A picking robot's rods hang on balls, and each ball needs a stud to hold it. Distances are along the stud's axis from the ball's centre.

- The ball is 16 mm in diameter and runs dry in a plastic cup.
- The cup covers the far half of the ball. Its wall goes on 3 mm past the centre toward the stud, 8.1 mm from the cup's axis, and its inner edge has a 0.5 mm chamfer.
- The cup tilts up to 40° in any direction and must neither touch the stud nor run off the ball's surface.
- The stud screws into an M8 thread, 14 mm deep, in an aluminium face 24 mm from the centre. A spanner must be able to tighten it.
- Up to 280 N acts through the ball's centre, mainly across the stud, reversing at every pick.
- Dry indoor air, no grease. 4,800 a year.

A ball that runs dry on plastic must be hard, smooth and free of rust. Stainless 420 can be hardened, so ball and stud are turned in one piece, hardened and ground.

The neck is the tight spot. With the cup tilted 40°, its edge comes to about 4.6 mm from the stud's axis, so a neck of 8 mm clears it by about 0.6 mm. The cone between ball and neck comes nearer, but still leaves just under 0.4 mm. The spherical surface goes on to 48° below the equator, so the tilted cup always has ball under it.

The neck's foot is 11.5 mm from the centre: 280 × 11.5 = 3,220 N mm on a section modulus of 50 mm³ gives 64 MPa. Below it the stud widens to a 14 mm collar, which seats on the aluminium face and takes the 6.7 N m there. Two flats, 12 mm apart, fit a spanner.

The M8 end is 12 mm long, short of the hole's 14. A rounded relief under the collar lets it seat fully.

The part in OpenSCAD (millimetres):

```openscad
// Ball stud.

$fn = 96;

BALL_D = 16;
STUD_NECK = 8;
STUD_COLLAR = 14;
STUD_FLATS = 12;
STUD_L = 24;
STUD_THREAD = 12;
STUD_BLEND = 48;  // a cone leaves the ball so far under its equator
STUD_RELIEF_D = 6.2;
STUD_RELIEF_L = 2.5;
STUD_RELIEF_R = 0.6;
eps = 0.01;

function polar(radius, angle) = [radius * cos(angle), radius * sin(angle)];

// Points of an arc, both ends included
function arc(centre, radius, start, end, steps) =
    [for (i = [0:steps]) centre + polar(radius, start + (end - start) * i / steps)];

function stud_profile() =
    let (
        ball = BALL_D / 2,
        neck = STUD_NECK / 2,
        collar = STUD_COLLAR / 2,
        blend = polar(ball, -STUD_BLEND),
        under = blend[1] - (blend[0] - neck) / tan(STUD_BLEND),
        tip = -STUD_L - STUD_THREAD,
        top = sqrt(ball * ball - 1.5 * 1.5),
        root = STUD_RELIEF_D / 2,
        r = STUD_RELIEF_R,
        run_out = -STUD_L - STUD_RELIEF_L
    )
    concat(
        [[0, tip], [root, tip], [4, tip + 0.9], [4, run_out]],
        arc([root + r, run_out + r], r, 270, 180, 16),  // thread relief
        arc([root + r, -STUD_L - r], r, 180, 90, 16),
        [[collar - 0.4, -STUD_L], [collar, 0.4 - STUD_L],
         [collar, -15.5], [neck, -11.5], [neck, under]],
        arc([0, 0], ball, -STUD_BLEND, acos(1.5 / ball), 48),
        [[0, top]]
    );

difference() {
    rotate_extrude()
        polygon(stud_profile());
    for (side = [1, -1])  // spanner flats
        translate([side * (STUD_FLATS / 2 + 2) - 2, -STUD_COLLAR / 2, -STUD_L - eps])
            cube([4, STUD_COLLAR, 12 + eps]);
}
```
